Under a drone's hub run two 10 mm rails that carry the camera and the landing legs. Each rail hangs in two rubber grommets, so that vibration stays in the hub. This part holds one grommet to the hub.

Datum: the rail's axis.
- Hub plate: flat underside 9 mm above. It has M3 threads 20 mm to each side, for M3 x 8 screws driven from below. The plate is 2 mm thick and its nuts sit on top. Above the hanger it has a 15 mm round window, centred 6.6 mm from the grommet's middle toward the landing leg and 2.3 mm from the rail's axis toward the other rail.
- Grommet: 16 mm outside, with a groove 14 mm across and 3 mm wide.
- The landing legs butt against the grommet's outer face, so within 10 mm of the rail's axis nothing may stand out past it.
- Landing on one side pushes the near hangers up with 188 N each and pulls the far ones down with 138 N each.
- It must come off with the hub closed.
- Outdoors; 12,000 a year.

The grommet fixes the middle of this part: a 3 mm web with a 14 mm hole, which the rubber buttons into. Around it I put an 18 mm ring, so 2 mm of wall is left at the bottom.

The upward push is the greater load. The web's top edge therefore lies flat against the plate, and 188 N goes into the plate without loading the screws. Above the rail, though, the plate's window leaves up to 11 mm of that edge bare. There the 2 mm wall over the hole is a bridge, built into the deeper web at both ends: 188 N x 11 mm / 12 = 172 N mm, on a section of 3 x 2² / 6 = 2 mm³, makes 86 MPa. Moist PA6-GF30 breaks at about 110 MPa, so the wall should hold, but with little to spare. It needs a push test at 188 N against a plate with the window. For the downward pull the web slopes from the ring's flanks up to the two screw pads, so only the short arc at the bottom and the 4 mm high necks beside the pads have to bend. Each neck takes 69 N at 5 mm from its screw, which makes 43 MPa and is safe. The arc needs a pull test at 138 N.

The pads are 7 mm across and 4 mm thick. An M3 x 8 screw then passes pad and plate and still fills a 1.5 mm nut. PA6-GF30 suits the thin, loaded web. It is moulded along the rail's axis, with one slide for the top face and the screw holes.

CAD program (build123d, mm):

```python
"""Rail hanger."""

from build123d import *

M3_HOLE = 3.2
LOWER_Z = 209
RAIL_Z = 200
HANGER_T = 3
HANGER_SCREW = 20
HANGER_PAD = 7
HANGER_PAD_H = 4
HANGER_SHOULDER, HANGER_CHIN = 15, (8, -5)  # the web from the pads to the ring
HANGER_H = LOWER_Z - RAIL_Z
GROMMET_GROOVE = 14

# Origin on the rail's axis; holds a grommet under the lower plate
pad_z = HANGER_H - HANGER_PAD_H
web = [HANGER_CHIN, (HANGER_SHOULDER, pad_z), (HANGER_SCREW, pad_z), (HANGER_SCREW, HANGER_H)]
with BuildPart() as hanger:
    with BuildSketch(Plane.XZ):
        Circle(HANGER_H)
        Polygon(*[(-x, z) for x, z in reversed(web)], *web, align=None)
        Circle(GROMMET_GROOVE / 2, mode=Mode.SUBTRACT)
    extrude(amount=HANGER_T / 2, both=True)
    with BuildSketch(Plane.XY.offset(pad_z)):
        with GridLocations(2 * HANGER_SCREW, 0, 2, 1):
            Circle(HANGER_PAD / 2)
    extrude(amount=HANGER_PAD_H)
    with Locations((0, 0, HANGER_H)), GridLocations(2 * HANGER_SCREW, 0, 2, 1):
        Hole(M3_HOLE / 2)

result = hanger.part
```
